This is the bone of a powered thumb, 400 a year. Datum: the bending axis is z, x runs along the thumb, y toward the fingers. The thumb swings 12 degrees out and 35 in, round a fixed stack from z=-6.0 to 3.8 on a 3 mm pin, which is bonded into the frame and turns with it. In the stack is a 5 mm wide worm wheel, 26.6 mm across, centred at z=-0.3. A second 3 mm pin, fixed in the stack, passes through at (2.5,-5.5). The worm's axis is y=-16.7. Worm, mount and gearmotor, up to 10.17 mm across, end at x=49.2, where six leads come out; an M6 x 0.5 bearing screw closes the rear from x=-4.6. The end joint has a 10.17 mm plug, 4.2 long. From x=33 a sleeve covers it, inside 14 mm wide in z, from y=-22.9 to -6.1; it also has to trap a rubber boot's lip. Along z, two M1.6 countersunk screws hold the mount at x=11.1 and a 2 mm spring pin the plug at x=53.7, all through the worm's axis; one M1.6 screw holds the sleeve at (38.5,-14.2). The pad, at x=83, gets pushed with 50 N.

Everything in the drive lies on one axis, so the frame is built round a single 10.2 mm bore, open at the front. Worm, mount and motor slide in as a unit and the end joint's plug closes the bore at x=55.8. It is milled from 7075-T6 and anodised. Round the motor the walls are 1.8 mm at the sides, 1.0 at the back and 0.8 at the front, which keeps the section to 13.8 × 12 mm inside the sleeve.

At the rear, two cheeks of 1.6 and 3.8 mm straddle the stack with 0.1 mm to spare on each side. A 6 mm slot lets the wheel reach the worm. Both cheeks have a curved slot, 3.3 mm wide, round the second pin; its ends stop the swing at -12 and 35 degrees, so no other stops are needed.

The back and sides step up by 0.8 mm behind x=31.4; the face toward the fingers stays flush. On those three sides the boot's lip is held between that shoulder and the sleeve; toward the fingers nothing backs it, and it only lies against the sleeve's end. A window near the front lets the leads out.

The part in OpenSCAD (millimetres):

```openscad
// Thumb frame. The thumb's spine: worm and motor lie in its bore, its cheeks straddle the fixed wheel, and their slots end the flexion on the anchor pin.

$fn = 96;
eps = 0.01;

SINK = 3.6;  // countersink ISO 15065
BOND = 0.02;
PIN_D = 2;
MOTOR_D = 10;
F4_9M = [4, 9, 4];
LEAD_IN = 0.3;
THUMB_OPEN = -12;
THUMB_FLEX = 35;
WORM_MODULE = 0.7;
WORM_D = 8.2;
WORM_SEAT = 5.8;
FLEX_TEETH = 36;
WHEEL_FACE = 5;
FLEX_WHEEL_Z = -0.3;
FLEX_DROP = (WORM_D + WORM_MODULE * FLEX_TEETH) / 2;
WORM_BORE = MOTOR_D + 0.2;
WORM_FLOOR = -4.6;
BARREL_FROM = -5.4;
BOSS_END = -7.6;
BOSS_R = 4.2;
// the wheel's slot: its end and floor from the worm's middle
MESH_WINDOW = 9;
MESH_FLOOR = 3.8;
MESH_CORNER = 1.6;
ADJUSTER_D = 6;
MOUNT_WALL = 2.6;
MOUNT_X = WORM_SEAT + F4_9M[2];
MOUNT_SCREW_X = MOUNT_X + MOUNT_WALL / 2;
WHEEL_SLOT = WHEEL_FACE / 2 + 0.2;
THUMB_ANCHOR = [2.5, -5.5];
BASE_PIN_D = 3;
STOP_SLOT_W = 3.3;
END_SLOT = 3.9;
SLEEVE_X = [33, 56.5];
SLEEVE_Y = [-23.9, -5.1];
SLEEVE_HALF = 8;
SLEEVE_T = 1;
SLEEVE_SCREW = [38.5, -14.2];
SPINE_END = 55.8;
SPINE_FACE = -10.8;
SPINE_LOW = [-7.7, -6.1];
PLUG_L = 4.2;
SPINE_HALF = SLEEVE_HALF - SLEEVE_T - 0.1;
SPINE_BACK = SLEEVE_Y[0] + SLEEVE_T + 0.1;
SPINE_R = 6;
LEAD_WINDOW = [SPINE_END - PLUG_L - 2.8, -1];
// the sleeve clamps the boot's lip against this shoulder of the spine
CUFF_STEP = 0.8;
CUFF_X = SLEEVE_X[0] - 1.6;

top = SPINE_HALF + CUFF_STEP;
short = (STOP_SLOT_W - BASE_PIN_D - 0.06) / 2 / norm(THUMB_ANCHOR) * 180 / PI;

function polar(r, degrees) = r * [cos(degrees), sin(degrees)];

module rounded_rectangle(size, r) {
    offset(r) square(size - 2 * [r, r], center = true);
}

module slot_arc(r, from, to, width, steps = 24) {
    angles = [for (i = [0 : steps]) from + (to - from) * i / steps];
    polygon(concat(
        [for (a = angles) polar(r + width / 2, a)],
        [for (i = [steps : -1 : 0]) polar(r - width / 2, angles[i])]
    ));
    for (a = [from, to])
        rotate(a) translate([r, 0]) circle(d = width);
}

module flex_worm() {
    translate([0, -FLEX_DROP, 0]) rotate([-90, 0, 0]) children();
}

// The bore for worm, mount and motor, the adjuster's thread, and the wheel's slot; z points to the wheel.
module worm_room(end, half) {
    rotate([0, 90, 0])
        rotate_extrude()
            polygon([
                [0, -15], [ADJUSTER_D / 2, -15], [ADJUSTER_D / 2, WORM_FLOOR],
                [WORM_BORE / 2, WORM_FLOOR], [WORM_BORE / 2, end - LEAD_IN],
                [WORM_BORE / 2 + LEAD_IN, end], [WORM_BORE / 2 + LEAD_IN, end + eps],
                [0, end + eps]
            ]);
    translate([MESH_WINDOW - 15, 0, MESH_FLOOR])
        linear_extrude(20)
            rounded_rectangle([30, 2 * half], MESH_CORNER);
}

module spine_section(more = 0) {
    half = SPINE_HALF + more;
    middle = SPINE_BACK - more + SPINE_R;
    hull() {
        for (side = [-1, 1])
            translate([middle, side * (half - SPINE_R)]) circle(SPINE_R);
        translate([middle, -half]) square([SPINE_FACE - middle, 2 * half]);
    }
}

module spine(from, to, more = 0) {
    translate([from, 0, 0])
        rotate([90, 0, 90])
            linear_extrude(to - from) spine_section(more);
}

module cheek(z0, z1) {
    translate([0, 0, z0])
        linear_extrude(z1 - z0)
            hull() {
                circle(3.8);
                polygon([[-4.8, -FLEX_DROP], [12, -FLEX_DROP], [12, SPINE_FACE]]);
            }
}

module countersunk_hole(r, sink_r, depth) {
    translate([0, 0, -depth]) cylinder(r = r, h = depth + eps);
    translate([0, 0, -sink_r]) cylinder(r1 = 0, r2 = sink_r + eps, h = sink_r + eps);
}

difference() {
    union() {
        spine(BARREL_FROM, CUFF_X, CUFF_STEP);
        spine(BARREL_FROM, SPINE_END);
        translate([BOSS_END, -FLEX_DROP, 0])
            rotate([0, 90, 0]) cylinder(r = BOSS_R, h = -BOSS_END);
        cheek(SPINE_LOW[0], SPINE_LOW[1]);
        cheek(END_SLOT, top);
    }

    flex_worm() worm_room(SPINE_END, WHEEL_SLOT - FLEX_WHEEL_Z);

    anchor = atan2(THUMB_ANCHOR[1], THUMB_ANCHOR[0]);
    linear_extrude(20, center = true)
        slot_arc(norm(THUMB_ANCHOR), anchor - THUMB_FLEX + short, anchor - THUMB_OPEN - short, STOP_SLOT_W);

    // the motor's leads come out here
    translate([LEAD_WINDOW[0], SPINE_FACE + eps, LEAD_WINDOW[1]])
        rotate([90, 0, 0])
            linear_extrude(3.5 + eps) rounded_rectangle([5.6, 6], 1.6);

    cylinder(d = BASE_PIN_D + BOND, h = 20, center = true);

    // Heads of the two screws of a motor mount, on the sides of its housing.
    for (turn = [0, 180])
        translate([MOUNT_SCREW_X, -FLEX_DROP, 0])
            rotate([turn, 0, 0])
                translate([0, 0, top]) countersunk_hole(0.9, SINK / 2, 4);

    translate([SPINE_END - PLUG_L / 2, -FLEX_DROP, 0])
        cylinder(d = PIN_D, h = 20, center = true);

    translate([SLEEVE_SCREW[0], SLEEVE_SCREW[1], SPINE_HALF - 4])
        cylinder(r = 0.8, h = 4 + eps);
}
```
